This piece joins a delta robot's upper arm tube (56 mm outside, 52 inside, starting 100 mm from the shoulder axis, with a Ø3 pin hole underneath, 12 mm from its end) to a gearbox flange to ISO 9409-1-50-7-M6, whose face lies 30 mm to one side of the tube's axis and whose Ø6 dowel stands on the arm's line. It carries 280 N m about the shoulder and ends the swing against two stops: an edge 77 mm above and 10 mm outboard of the axis at 58° up, and a Ø38 buffer centred 59 mm inboard and 33 mm below it at 100° down, touched 40 mm from the axis. A Ø5 zeroing pin enters from the gearbox side, 76 mm along the arm; one design must serve right- and left-pointing arms, 180 pieces a year, exchangeable without fitting.

The tube end is round and the gearbox end flat, so I turn the body from 6061 bar and then mill the seat and the outer side. A Ø31.46 spigot, 3 mm high, centres the hub. The dowel stands in a radial slot 6.02 × 6.6, which fixes the angle and forgives small errors of distance.

Seven M6 screws sit in deep counterbores over 10 mm of metal, reached from outside. The heel has a 36 mm radius, and two flat flanks run from it toward the tube, closing to 31 mm either side of the axis, where they run out in the round body 19 mm before the tube. These flanks meet the stops: 280 N m at 40 mm is 7 kN, so they must be flat, with thick metal behind them.

A Ø51.8 spigot, 35 mm long, enters the tube with 0.2 mm for glue. It is bored to Ø42 to save mass. The hole for the tube's clocking pin passes through both walls, so the hub can be turned over for the other hand.

CAD program (build123d, mm):

```python
"""Arm hub."""

import math
from build123d import *

LEAD = 0.5  # lead-in chamfer
SPIGOT_PLAY = 0.04  # on a diameter
BOND = 0.2  # glue gap on a diameter
TUBE_PIN = 3
PRESS = 0.02  # holes for pressed m6 pins and bearings are so much under size
SLOT_PLAY, SLOT_FLOAT = 0.02, 0.6  # a dowel that only clocks its piece stands in a slot, so much wider (F7) and longer than the pin
CLEAR = {5: 5.5, 6: 6.6, 8: 9, 10: 11}
COUNTERBORE = {5: 10, 6: 11}
DRILL_POINT = 140
BRACKET_FACE = 42
BRACKET_T = 28
BRACKET_SEAT = BRACKET_FACE + BRACKET_T
GAUGE_R = 76
GAUGE_PIN, GAUGE_DEPTH = 5, 6  # a pin through the gearbox's bracket enters this reamed hole and sets the arm 10 degrees above level for zeroing
OUTPUT_Z = 40
OUTPUT_RECESS = 31.5
OUTPUT_SCREW_R = 25
OUTPUT_DOWEL = 6
TUBE_D = 56
TUBE_BORE = 52
TUBE_FROM = 100
HUB_R, HUB_OUTSIDE, HUB_FLANK = 36, 29, 30
HUB_SEAT = BRACKET_SEAT - OUTPUT_Z
HUB_WAIST, HUB_FLARE, HUB_FLARE_R = (82, 31), (54, 44), 60  # (x, radius) of the turned body
HUB_SLOPE_FROM, HUB_HEEL, HUB_GRIP, HUB_FACET = 34, 12, 10, 12  # the outer flat is twice HUB_FACET high, between two bevels
HUB_SPIGOT_L, HUB_BORE, HUB_BORE_END, HUB_PILOT_H, HUB_DOWEL_DEPTH = 35, 42, 36, 3, 8
ARM_PIN_AT = 12  # from the tube's end: the pin sets the ball joints at the arm's elbow parallel to the shoulder axis


def sin(degrees):
    return math.sin(math.radians(degrees))


def cos(degrees):
    return math.cos(math.radians(degrees))


def tan(degrees):
    return math.tan(math.radians(degrees))


def ring_of(radius, count, start=0):
    return [(radius * cos(start + 360 * k / count), radius * sin(start + 360 * k / count)) for k in range(count)]


def face_at(point, normal):
    return Plane(origin=point, z_dir=normal).location


def hub_tangent():
    """Where the hub's flank leaves its round heel."""
    return math.degrees(math.atan2(HUB_FLANK, TUBE_FROM) + math.acos(HUB_R / math.hypot(TUBE_FROM, HUB_FLANK)))


def turned(*outline):
    """A body of revolution about z from (radius, z) corners; a third number is the radius of the arc that leads there."""
    with BuildPart(mode=Mode.PRIVATE) as body:
        with BuildSketch(Plane.XZ):
            with BuildLine():
                for a, b in zip(outline, outline[1:] + outline[:1]):
                    RadiusArc(a[:2], b[:2], b[2]) if len(b) > 2 else Line(a[:2], b[:2])
            make_face()
        revolve(axis=Axis.Z)
    return body.part


def reamed(d, depth):
    """A blind dowel hole down from z = 0, with its lead-in."""
    core = round(d) / 2 - 0.1
    return turned((0, 0), (d / 2 + LEAD, 0), (d / 2, -LEAD), (d / 2, -depth), (core, -depth), (core, -depth - 1), (0, -depth - 1 - core / tan(DRILL_POINT / 2)))


def slotted(d, depth):
    """A blind slot for a dowel, down from z = 0, with its lead-in: it holds the pin along y and leaves it free along x."""
    with BuildPart(mode=Mode.PRIVATE) as slot:
        with BuildSketch():
            SlotOverall(d + SLOT_FLOAT, d + SLOT_PLAY)
        extrude(amount=-depth)
        with BuildSketch():
            SlotOverall(d + SLOT_FLOAT + 2 * LEAD, d + SLOT_PLAY + 2 * LEAD)
        extrude(amount=-2 * LEAD, taper=45)
    return slot.part


def cut(tool, *places):
    with Locations(*(places or [(0, 0, 0)])):
        add(tool, mode=Mode.SUBTRACT)


def hub_profile():
    """(radius, x) of the hub as turned, from the tube's end inward."""
    spigot, end = (TUBE_BORE - BOND) / 2, TUBE_FROM + HUB_SPIGOT_L
    return [(spigot - 2 * LEAD, end), (spigot, end - 2 * LEAD), (spigot, TUBE_FROM), (TUBE_D / 2, TUBE_FROM), HUB_WAIST[::-1], (*HUB_FLARE[::-1], -HUB_FLARE_R), (HUB_FLARE[1], -HUB_R - 1)]


end, a = TUBE_FROM + HUB_SPIGOT_L, hub_tangent()
with BuildPart() as hub:
    add(turned(*hub_profile(), (0, -HUB_R - 1), (0, HUB_BORE_END), (HUB_BORE / 2, HUB_BORE_END), (HUB_BORE / 2, end)), rotation=(0, 90, 0))
    with BuildSketch(Plane.XZ) as heel:
        with BuildLine():
            CenterArc((0, 0), HUB_R, a, 360 - 2 * a)
            Polyline((HUB_R * cos(a), -HUB_R * sin(a)), (TUBE_FROM, -HUB_FLANK), (end, -HUB_FLANK), (end, HUB_FLANK), (TUBE_FROM, HUB_FLANK), (HUB_R * cos(a), HUB_R * sin(a)))
        make_face()
    extrude(heel.sketch, amount=2 * HUB_R, both=True, mode=Mode.INTERSECT)
    with BuildSketch() as side:  # seat, outer flat and the slope down to the heel
        Polygon((-HUB_R, -HUB_SEAT), (end, -HUB_SEAT), (end, HUB_OUTSIDE), (HUB_SLOPE_FROM, HUB_OUTSIDE), (-HUB_R, HUB_HEEL - HUB_SEAT), align=None)
    extrude(side.sketch, amount=2 * HUB_R, both=True, mode=Mode.INTERSECT)
    with BuildSketch(Plane.YZ) as bevels:
        Polygon((HUB_OUTSIDE, HUB_FACET), (HUB_OUTSIDE, HUB_FACET + HUB_R), (HUB_OUTSIDE - HUB_R, HUB_FACET + HUB_R), align=None)
        mirror(about=Plane.XZ)
    extrude(bevels.sketch, amount=TUBE_FROM, both=True, mode=Mode.SUBTRACT)
    seat = lambda x, z: face_at((x, -HUB_SEAT, z), (0, -1, 0))
    pilot = (OUTPUT_RECESS - SPIGOT_PLAY) / 2  # ISO 9409-1-50-7-M6
    with Locations(seat(0, 0)):
        add(turned((0, 0), (pilot, 0), (pilot, HUB_PILOT_H - LEAD), (pilot - LEAD, HUB_PILOT_H), (0, HUB_PILOT_H)))
    with Locations(*[face_at((x, HUB_OUTSIDE, z), (0, 1, 0)) for x, z in ring_of(OUTPUT_SCREW_R, 8)[1:]]):
        CounterBoreHole(CLEAR[6] / 2, COUNTERBORE[6] / 2, HUB_OUTSIDE + HUB_SEAT - HUB_GRIP)
    cut(slotted(OUTPUT_DOWEL, HUB_DOWEL_DEPTH), Pos(OUTPUT_SCREW_R, -HUB_SEAT, 0) * Rot(90, 0, 0))  # the pilot centres the arm, the dowel clocks it
    cut(reamed(GAUGE_PIN, GAUGE_DEPTH), seat(GAUGE_R, 0))
    with Locations((TUBE_FROM + ARM_PIN_AT, 0, 0)):  # through both walls, for either hand
        Cylinder((TUBE_PIN - PRESS) / 2, TUBE_D, mode=Mode.SUBTRACT)

result = hub.part
```
